This is the removable top of a small indoor robot car's box; it also closes both ends and carries up to 0.5 kg of extras on M3 screws. From the box's centre, x across and y rearward, it lies on two rails with outer faces at x ±68.5, tips at y ±91.4 and M3 threads at (±62, ±78). The rails' top flanges end at y ±82.8; beyond them the webs stand 3 mm lower as far as y ±86.0, then slope to 7.5 mm lower at the tips. The floor below is 183 mm long, its top 34 mm under the rails' tops; its ends turn up, to 31.2 mm under them. From beneath hangs a servo, case 20 × 40.4 mm, centred at y −45.6, with M4 screws on 10 × 49.5 mm. Press-in posts with 4.2 mm shanks stand at (−41.0, −10.5), (−39.8, 37.8), (11.0, −5.4) and (11.0, 22.6). An M6 switch sits at (17, 71), an M8 socket at (−17, 71), a grommet for a 14 mm hole at (29, 51), and a 7 mm bush in the front end, 18.5 mm below the rails' tops. Yearly need: 2,000.

One folded sheet can be lid and both end walls, so I use 1.5 mm 5052-H32, laser cut with four bends and anodised black. Each end falls by a 40° bevel, 9.5 mm long in plan, to an upright skirt at y ±93.5. The skirt's inner face clears the rail tips by 0.6 mm, and it stops 2.5 mm above the floor's flat top. The floor's turned-up ends reach 0.3 mm higher than the skirt's lower edge, about 0.9 mm inside it. The folds also stiffen the ends.

Even across the full 137 mm, 5 N at the middle gives only about 8 MPa in a strip 60 mm wide, so no ribs are needed.

The servo's window has 0.5 mm of play, and its ears hang from four 4.4 mm holes. For extras there are rows of seven 3.2 mm holes at 17.4 mm pitch along both ends, more holes beside them, and two slots. The skirts carry rings of small holes. The uppermost lie about 1 mm from a bend, which would pull them oval, so they are drilled after folding. The bush's hole is reamed for its press fit.

The model, in CadQuery:

```python
"""Deck. z = 0 is the ground, 49.5 mm below the rails' tops."""

import math
import cadquery as cq

SHEET, BEND_R = 1.5, 1.5
BOX_L, BOX_W = 187, 137
DECK_Z = 51
SKIRT_Z = 18
BEVEL_RUN, BEVEL_ANGLE = 9.5, 40
CLINCH_HOLE = 4.2  # for M3 self-clinching nuts and standoffs
M3_CLEAR = 3.4
SMALL_HOLE = 2.4
SCREW_X, SCREW_YS = 62, (-78, -52.5, 52.5, 78)
DECK_HOLE, ROW_PITCH, ROW_HOLES = 3.2, 17.4, 7
FRONT_HOLES = [(53, -66), (53, -55), (42, -55), (42, -66), (40.3, -71.5), (53, -11.5)]  # each on both sides
REAR_HOLES = [(52, 58.5), (-52, 58.5), (40, 52), (46, 47)]
SLOT_X, SLOT_Y, SLOT_L, SLOT_W = 24.5, -44, 52, 4.5
SKIRT_HOLE_Z, STAR_R, PIVOT_HOLE, SIDE_STAR_X, SIDE_STAR_HOLE, PAIR_X = 31, 8.25, 7, 43.5, 6, 17.5
SWITCH_AT, JACK_AT, GROMMET_AT = (17, 71), (-17, 71), (29, 51)
SWITCH_HOLE = 6.2
JACK_HOLE = 8.2
GROMMET_HOLE = 14
SERVO_L = 40.4
SERVO_W = 20
SERVO_PITCH, SERVO_HOLE, SERVO_AXIS, SERVO_PLAY = (49.5, 10), 4.4, 10.1, 0.5
PAN_Y = -35.5
SERVO_Y = PAN_Y + SERVO_AXIS - SERVO_L / 2
CONTROLLER_SCREWS = [(13.97, 2.54), (15.24, 50.8), (66.04, 7.62), (66.04, 35.56)]
CONTROLLER_AT = (-55, -13)
BEVEL_DROP = BEVEL_RUN * math.tan(math.radians(BEVEL_ANGLE))


def grid(wide, long, at=(0, 0)):
    """The four corners of a rectangle."""
    return [(at[0] + i * wide / 2, at[1] + j * long / 2) for i in (-1, 1) for j in (-1, 1)]


def ring(x, y, radius, count):
    return [(x + radius * math.cos(2 * math.pi * k / count), y + radius * math.sin(2 * math.pi * k / count)) for k in range(count)]


DECK_LINE = [(-BOX_L / 2, SKIRT_Z), (-BOX_L / 2, DECK_Z - BEVEL_DROP), (BEVEL_RUN - BOX_L / 2, DECK_Z), (BOX_L / 2 - BEVEL_RUN, DECK_Z), (BOX_L / 2, DECK_Z - BEVEL_DROP), (BOX_L / 2, SKIRT_Z)]
BEND_OUT = BEND_R + SHEET
BOX_SCREWS = [(s * SCREW_X, y) for s in (1, -1) for y in SCREW_YS]
SERVO_SCREWS = grid(SERVO_PITCH[1], SERVO_PITCH[0], (0, SERVO_Y))
CONTROLLER_POSTS = [(CONTROLLER_AT[0] + x, CONTROLLER_AT[1] + y) for x, y in CONTROLLER_SCREWS]
DECK_HOLES = {  # diameter: places
    M3_CLEAR: BOX_SCREWS, CLINCH_HOLE: CONTROLLER_POSTS,
    DECK_HOLE: [((k - ROW_HOLES // 2) * ROW_PITCH, y) for y in (SCREW_YS[0], SCREW_YS[-1]) for k in range(ROW_HOLES)] + [(s * x, y) for s in (1, -1) for x, y in FRONT_HOLES] + REAR_HOLES,
    SERVO_HOLE: SERVO_SCREWS, SWITCH_HOLE: [SWITCH_AT], JACK_HOLE: [JACK_AT], GROMMET_HOLE: [GROMMET_AT]}
SKIRT_HOLES = {  # the rear skirt has the same holes
    PIVOT_HOLE: [(0, SKIRT_HOLE_Z)],
    SIDE_STAR_HOLE: [(s * SIDE_STAR_X, SKIRT_HOLE_Z) for s in (1, -1)],
    DECK_HOLE: [(s * PAIR_X, SKIRT_HOLE_Z) for s in (1, -1)],
    SMALL_HOLE: ring(0, SKIRT_HOLE_Z, STAR_R, 8) + ring(SIDE_STAR_X, SKIRT_HOLE_Z, STAR_R, 4) + ring(-SIDE_STAR_X, SKIRT_HOLE_Z, STAR_R, 4)}


def folded(line, width):
    """A folded sheet whose outer face follows the line, open below and at both ends."""
    return (
        cq.Workplane("YZ")
        .polyline(line).close()
        .extrude(width / 2, both=True)
        .edges("|X and (not <Z)").fillet(BEND_OUT)
        .faces("<Z or <X or >X").shell(-SHEET)
    )


def deck_opening(places, wide, long, radius):
    return (
        cq.Workplane("XY", origin=(0, 0, DECK_Z))
        .pushPoints(places)
        .rect(wide, long)
        .extrude(2 * SHEET, both=True)
        .edges("|Z").fillet(radius)
    )


deck = folded(DECK_LINE, BOX_W)

for d, places in DECK_HOLES.items():
    deck = deck.cut(cq.Workplane("XY", origin=(0, 0, DECK_Z)).pushPoints(places).circle(d / 2).extrude(2 * SHEET, both=True))

deck = deck.cut(deck_opening([(SLOT_X, SLOT_Y), (-SLOT_X, SLOT_Y)], SLOT_W, SLOT_L, 1.5))
deck = deck.cut(deck_opening([(0, SERVO_Y)], SERVO_W + SERVO_PLAY, SERVO_L + SERVO_PLAY, 0.8))

for d, places in SKIRT_HOLES.items():
    deck = deck.cut(cq.Workplane("XZ").pushPoints(places).circle(d / 2).extrude(BOX_L, both=True))

result = deck
```
